If its motor loses power, a robot thumb must still press a 145 g ball with twice its weight, 54 mm from the thumb's axis. The thumb is then 14° open; it opens to 55°, where the motor can hold 0.28 Nm. Design the spring that closes it.

It lies round a core of 13.2 mm. In the hub it has a groove 17.8 across outside and 3.8 deep; with the space beside the hub there are 8.2 mm of length. A slot in the hub, 2.2 wide and running 12.5 mm out from the coil, takes one leg. It leaves the coil tangentially and, with the thumb shut, starts 7° forward of the top. The other leg runs back from the top of the coil into a pocket in the palm. The palm's face is 6.3 behind the axis, the pocket's floor is at 10.4, and its upper wall is 8.45 above the axis. Expect 20,000 strokes a year; two springs a year.

Twice the ball's weight is 2.84 N, so 0.154 Nm at 14°. Wide open, the torque must stay under 0.28 Nm. This calls for a soft spring with a good deal of preload.

Wire of 1.3 mm on a mean radius of 7.8, with four turns and 7°, has about 204 mm of working length. Its rate is 206,000 × 0.140 / 204 = 141 N mm/rad. Wound up by 50° at the stop, it gives 0.158 Nm on the ball and 0.26 Nm wide open. The wire then sees about 1,200 MPa, which good spring wire of this size bears; its life is still to be tested.

Those turns and that radius are the spring's at the stop, already wound up. Made to that shape it would have no preload, and give the ball 0.03 Nm instead of 0.154. So the program draws its free shape, with 50° less on the same length of wire: three turns and 317°, on a mean radius of 8.08. It is then 17.5 across outside and still enters the groove.

At the stop the coil is 16.9 across outside and clears the groove. Its free pitch of 1.50 becomes 1.45 there, which keeps the turns 0.15 apart, and the whole coil is 7.1 long. One leg is 12 long, for the slot. The other is 10 long, ends 0.4 before the pocket's floor and pushes against its upper wall. It is wound from wire, with plain straight legs.

The part in build123d (millimetres):

```python
"""Grip spring in its free shape; with the thumb shut it sits wound up by 50 degrees.

z is the thumb's axis and points into the hub, x points up and y to the front of the hand, so FORWARD here runs back into the palm.
"""

from math import cos, radians, sin
from build123d import *

FORWARD = (0, -1, 0)
BACK = (0, 1, 0)
BASE = (Align.CENTER, Align.CENTER, Align.MIN)
THUMB_ANGLE = 23
GRIP_WIRE = 1.3
GRIP_R = 7.8
GRIP_PITCH = 1.45
GRIP_COILS = 4
GRIP_LEGS = (10, 12)
GRIP_EXIT = 60
GRIP_PRELOAD = 50
GRIP_SWEEP = 360 * GRIP_COILS + 90 - THUMB_ANGLE - GRIP_EXIT
# Radius, pitch and sweep above are those with the thumb shut; the free coil has the same wire and length in fewer, wider turns
FREE_SWEEP = GRIP_SWEEP - GRIP_PRELOAD
FREE_R = GRIP_R * GRIP_SWEEP / FREE_SWEEP
FREE_PITCH = GRIP_PITCH * GRIP_SWEEP / FREE_SWEEP


def polar(r, angle):
    return r * cos(radians(angle)), r * sin(radians(angle))


def wound(wire, radius, pitch, sweep_angle, end_leg):
    """Right-hand coils up the z axis, from the x axis, and the straight leg that leaves them."""
    for start in range(0, int(sweep_angle), 180):
        with BuildLine(mode=Mode.PRIVATE):
            half = Helix(pitch, pitch * min(180, sweep_angle - start) / 360, radius)
        with BuildSketch(Plane(half @ 0, z_dir=BACK), mode=Mode.PRIVATE) as section:
            Circle(wire / 2)
        add(Pos(0, 0, pitch * start / 360) * Rot(0, 0, start) * sweep(section.sketch, half, is_frenet=True, mode=Mode.PRIVATE))
    leg(wire, (*polar(radius, sweep_angle), pitch * sweep_angle / 360), polar(1, sweep_angle + 90), end_leg)


def leg(wire, start, way, length):
    with Locations(Plane(start, z_dir=way)):
        Cylinder(wire / 2, length, align=BASE)


# Closes the thumb: 0.12 Nm at the stop, 0.16 on the ball and 0.26 wide open, at 1200 MPa; every coil lies on a mandrel
with BuildPart() as spring:
    wound(GRIP_WIRE, FREE_R, FREE_PITCH, FREE_SWEEP, GRIP_LEGS[1])
    leg(GRIP_WIRE, (FREE_R, 0, 0), FORWARD, GRIP_LEGS[0])

result = spring.part
```
